One of two upright walls of a tube-climbing robot's drive body; 12 a year. Datum: lower axle, x back from the tube, z up, mm. Positions are x/z.

- The opposite wall is 78 away. Bearings 16 × 5 (inner ring 10.6) at 0/0 and 0/282.5 enter 4 from inside, with 0.1 float. Each pushes back with 100 N; the drive also lifts the lower one with about 400 N at most.
- Cross members: M3 countersunk screws at 5/36, 5/48, 5/233, 5/245, 36/256, 36/286, 39/99, 39/186, 57/244, 58/34; 4 mm dowels, 3 proud, at 5/42, 46/244, 49/32. The tallest ends at z 316.
- Side bar: M6 screws at 21/138, 49/138.
- Outside, M2.5 screws: latches at x 44, 73, z 86, 200; bracket at x 21, 29, z 294, 305.
- Bottom plate: M2.5 screws at x 6, 42, z −38; 200 N downward.
- Stop button M16 at 56/58; socket M5 at 23/229.
- Belt tensioner: M5 screws slide from x 22 to 50 at z 13, 25.
- Back cover ends at x 80; its 8 high lugs pass outward at z 86, 200.

The wall has to hold two axles parallel and carry many small fixings, so it is one flat 5 mm plate of 6061-T6. A laser cuts the blank. Bearing seats and dowel holes are then machined from the inside in one set-up, which keeps the axle spacing true.

The axles lie on the front edge, so the plate swells there into ears of 11 mm radius. They leave 3 mm round each 16 mm seat. That is enough: the push back goes into solid plate. The lower bearing's 400 N upward runs along the front edge, so about half of it bears on the ear and also presses it forward, with 400 / π = 127 N. If the ear hung by its upper root alone, 9.5 mm from the axle, this would bend its 3 × 4.1 mm section with 127 × 9.5 / 6.15 = 196 MPa and pull it with 10 more; 6061-T6 yields at 240, and the lower root and the lip take their share. Each seat is 4.1 mm deep and ends in a lip with a 13.5 mm hole, which holds the outer ring and clears the inner.

M6 threads in 5 mm of aluminium would be short, so the bar's holes are 8.7 mm for stainless clinch nuts. Two 5.5 mm slots let the tensioner slide. Notches 2 mm deep and 8.4 mm high pass the cover's lugs. The back corners are cut away at top and bottom.

The part in CadQuery (millimetres):

```python
"""Far side plate, drawn flat: x is the brief's x, and y is the brief's z. The inside lies at z 0 and, once mirrored, the outside at z -5."""

import cadquery as cq

PITCH = {2: 0.4, 2.5: 0.45, 3: 0.5, 4: 0.7, 5: 0.8, 6: 1}
CLEAR = {2.5: 2.9, 3: 3.4, 4: 4.5, 5: 5.5, 6: 6.6}
LEAD_IN = 0.3
END_FLOAT = 0.2
DOWEL_D = 4
DOWEL_PROUD = 3
WHEELBASE = 282.5
B688 = (8, 10.6, 16, 5)
PLATE_T = 5
SKIN_T = 2
DEPTH, BOTTOM, TOP = 80, -38, 316
BOTTOM_DEPTH, TOP_DEPTH, BACK_LOW, BACK_HIGH, TOP_R = 48, 60, 11, 256, 10
EAR_R, EAR_LIP_D, EAR_SEAT = 11, 13.5, 4 + END_FLOAT / 2
FRONT_BAR_T, FRONT_BAR_H, FRONT_BAR_Z, FRONT_PITCH = 10, 22, 239, 12
MOUNT_Z = 31
BULKHEAD_X = 33
WALL_T = 6
BULKHEAD_SCREWS = (256, 286)
PARTITION_X = 36
PARTITION_SCREWS = (99, 186)
DECK_Z = 240
DECK_T = 8
DECK_SCREW_X = 57
DECK_DOWEL_X = 46
FLOOR_Z = 26
FLOOR_T = 12
FLOOR_SCREW = (58, 34)
FLOOR_DOWEL_X = 49
STOP_AT = (56, 58)
STOP_D = 16
SOCKET_D = 5
BOTTOM_SCREW_X = (6, 42)
HEIGHT_SOCKET_AT = (23, 229)
LATCH_Z = (86, 200)
LATCH_SCREW_X = (44, 73)
LUG_W = 8
BAR_Z, BAR_SCREW_X, CLINCH_D = 138, (21, 49), 8.7
SLOT_X = (22, 50)
SLOT_Z = (13, 25)
BRACKET_FOOT = (25, 299.5)
BRACKET_FOOT_PITCH = (8, 11)
SIDES = (-1, 1)


def grid(at, pitch):
    return [(at[0] + i * pitch[0] / 2, at[1] + j * pitch[1] / 2) for i in SIDES for j in SIDES]


def seat(part, points, d, depth):
    """A bore with a lead-in."""
    return part.pushPoints(points).cskHole(d, d + 2 * LEAD_IN, 90, depth)


def reamed(part, points, d, depth):
    """A blind reamed hole over its flat-bottomed pilot."""
    return seat(part, points, d, depth).pushPoints(points).hole(d - 0.2, depth + 0.6)


def tapped(part, points, d, depth):
    """A blind thread over its core hole."""
    return part.pushPoints(points).hole(d, depth).pushPoints(points).hole(d - PITCH[d], depth + 3 * PITCH[d])


def sunk(part, points, d):
    """A clearance hole for an ISO 10642 screw."""
    return part.pushPoints(points).cskHole(CLEAR[d], 2.24 * d, 90)


MOUNT_MID = MOUNT_Z + FRONT_BAR_H / 2
BODY_SCREWS = [
    *[(FRONT_BAR_T / 2, z + s * FRONT_PITCH / 2) for z in (MOUNT_MID, FRONT_BAR_Z) for s in SIDES],
    *[(BULKHEAD_X + WALL_T / 2, z) for z in BULKHEAD_SCREWS],
    *[(PARTITION_X + WALL_T / 2, z) for z in PARTITION_SCREWS],
    (DECK_SCREW_X, DECK_Z + DECK_T / 2),
    FLOOR_SCREW,
]
BODY_DOWELS = [(FRONT_BAR_T / 2, MOUNT_MID), (DECK_DOWEL_X, DECK_Z + DECK_T / 2), (FLOOR_DOWEL_X, FLOOR_Z + FLOOR_T / 2)]
AXLES = [(0, 0), (0, WHEELBASE)]
LATCH_SCREWS = [(x, z) for z in LATCH_Z for x in LATCH_SCREW_X]

plate = (
    cq.Workplane("XY")
    .polyline([(0, BOTTOM), (BOTTOM_DEPTH, BOTTOM), (DEPTH, BACK_LOW), (DEPTH, BACK_HIGH), (TOP_DEPTH, TOP), (0, TOP)])
    .close()
    .extrude(PLATE_T)
    .edges(cq.selectors.NearestToPointSelector((TOP_DEPTH, TOP, PLATE_T / 2)))
    .fillet(TOP_R)
    .pushPoints(AXLES)
    .circle(EAR_R)
    .extrude(PLATE_T)
    .pushPoints([(DEPTH, z) for z in LATCH_Z])
    .rect(2 * SKIN_T, LUG_W + 0.4)
    .cutBlind(PLATE_T)
    .pushPoints([(sum(SLOT_X) / 2, z) for z in SLOT_Z])
    .slot2D(SLOT_X[1] - SLOT_X[0] + CLEAR[5], CLEAR[5])
    .cutBlind(PLATE_T)
)

# outside
plate = plate.copyWorkplane(cq.Workplane("XY", origin=(0, 0, PLATE_T)))
plate = (
    sunk(plate, BODY_SCREWS, 3)
    .pushPoints(LATCH_SCREWS + grid(BRACKET_FOOT, BRACKET_FOOT_PITCH))
    .hole(2.5)
    .pushPoints([(x, BAR_Z) for x in BAR_SCREW_X])
    .hole(CLINCH_D)
    .pushPoints([HEIGHT_SOCKET_AT])
    .hole(SOCKET_D)
    .pushPoints([STOP_AT])
    .hole(STOP_D)
    .mirror("XY")
)

# inside
plate = plate.copyWorkplane(cq.Workplane("XY"))
plate = seat(plate, AXLES, B688[2], EAR_SEAT).pushPoints(AXLES).hole(EAR_LIP_D)  # seats of the 688 bearings, H7
plate = reamed(plate, BODY_DOWELS, DOWEL_D, DOWEL_PROUD + 0.3)

# bottom edge
plate = plate.copyWorkplane(cq.Workplane("XZ", origin=(0, BOTTOM, -PLATE_T / 2)))
plate = tapped(plate, [(x, 0) for x in BOTTOM_SCREW_X], 2.5, 7)

result = plate
```
